We need the legs of a low welded stand under a palletizing robot; each stand has five, so 1,500 a year. A leg stands on a foot plate whose top is 20 mm above the floor, and carries a top plate whose underside is 300 mm above it. On the corner legs, 60 mm square rails are welded squarely to the sides, with their middle 130 mm above the floor. At full reach the arm tips with 10 kN m over legs 670 mm apart, which with the weight makes at most 20 kN along a leg. If the arm runs into its swing stop, a leg also takes up to 20 kN sideways at the top. Dusty hall, indoors.

The leg fills the 280 mm between foot and top plate, and the sideways blow sizes it. Held at both ends, it bends with 20 kN × 0.14 m = 2.8 kN m. A square box tube of 100 × 6 has a section modulus of about 62 cm³, so the stress is 45 MPa, well inside S235. Lengthwise, 20 kN on some 2,200 mm² is only 9 MPa.

Square tube also gives the rails a flat to land on: between its corner radii of 12 mm each side is flat for 76 mm, and the rail needs 60. A round leg would need every rail end cut to a saddle.

So the part is a single straight saw cut at each end, with no holes. S235 welds without preheating, and the leg is painted with the finished stand.

The model, in build123d:

```python
"""Stand leg. z runs up from the top of the foot plate, 20 mm above the floor."""

from build123d import *

PITCH = {3: 0.5, 4: 0.7, 5: 0.8, 6: 1, 8: 1.25, 10: 1.5, 12: 1.75, 16: 2, 20: 2.5}
STAND_H = 325
TOP_T = 25
LEG = 100
LEG_WALL = 6
FOOT_T = 20
LEG_L = STAND_H - TOP_T - FOOT_T


def rounded(corners, r=0):
    corners = list(corners)
    if sum(a[0] * b[1] - a[1] * b[0] for a, b in zip(corners, corners[1:] + corners[:1])) < 0:
        corners.reverse()
    with BuildSketch() as outline:
        Polygon(*corners, align=None)
        if r:
            fillet(outline.vertices(), r)
    return outline.sketch


def revolved(profile, r=0):
    with BuildPart() as solid:
        with BuildSketch(Plane.XZ) as section:
            add(rounded(profile))
            if r:
                fillet([v for v in section.vertices() if v.X > 0], r)
        revolve(axis=Axis.Z)
    return solid.part


def pilot(holes):
    """Diameter and depth of the drill that goes before a tap or reamer."""
    if holes.kind == "tap":
        pitch = holes.pitch or PITCH[holes.d]
        return round((holes.d - pitch) * 10 + 0.01) / 10, holes.depth + (0 if holes.through else 2 * pitch)
    return (round(holes.d - 0.3, 1), holes.depth + (0 if holes.through else 1)) if holes.kind == "ream" else (holes.d, holes.depth)


def cutters(*groups):
    """What the holes take away."""
    solids = []
    for holes in groups:
        r, (core, depth) = holes.d / 2, pilot(holes)
        mouth = [(r + holes.lead, 0), (r, -holes.lead)] if holes.lead else [(r, 0)]
        if len(holes.head) == 2:
            mouth = [(holes.head[0] / 2, 0), (holes.head[0] / 2, -holes.head[1]), (r, -holes.head[1])]
        elif holes.head:
            mouth = [(holes.head[0] / 2, 0), (r, r - holes.head[0] / 2)]
        floor = [(core / 2, -holes.depth), (core / 2, -depth)] if depth > holes.depth else []
        tool = revolved([(0, 0), *mouth, (r, -holes.depth), *floor, (0, -depth)])
        solids += [Plane(spot, z_dir=holes.out).location * tool for spot in holes.spots]
    return solids


def box_section(w, h, wall):
    with BuildSketch() as section:
        RectangleRounded(w, h, 2 * wall)
        RectangleRounded(w - 2 * wall, h - 2 * wall, wall, mode=Mode.SUBTRACT)
    return section.sketch


outline = box_section(LEG, LEG, LEG_WALL)
t = LEG_L
holes = ()
edge = 0

with BuildPart() as part:
    extrude(outline, t)
    if edge:
        chamfer(part.edges().filter_by(Plane.XY), edge)
    if holes:
        add(cutters(*holes), mode=Mode.SUBTRACT)

result = part.part
```
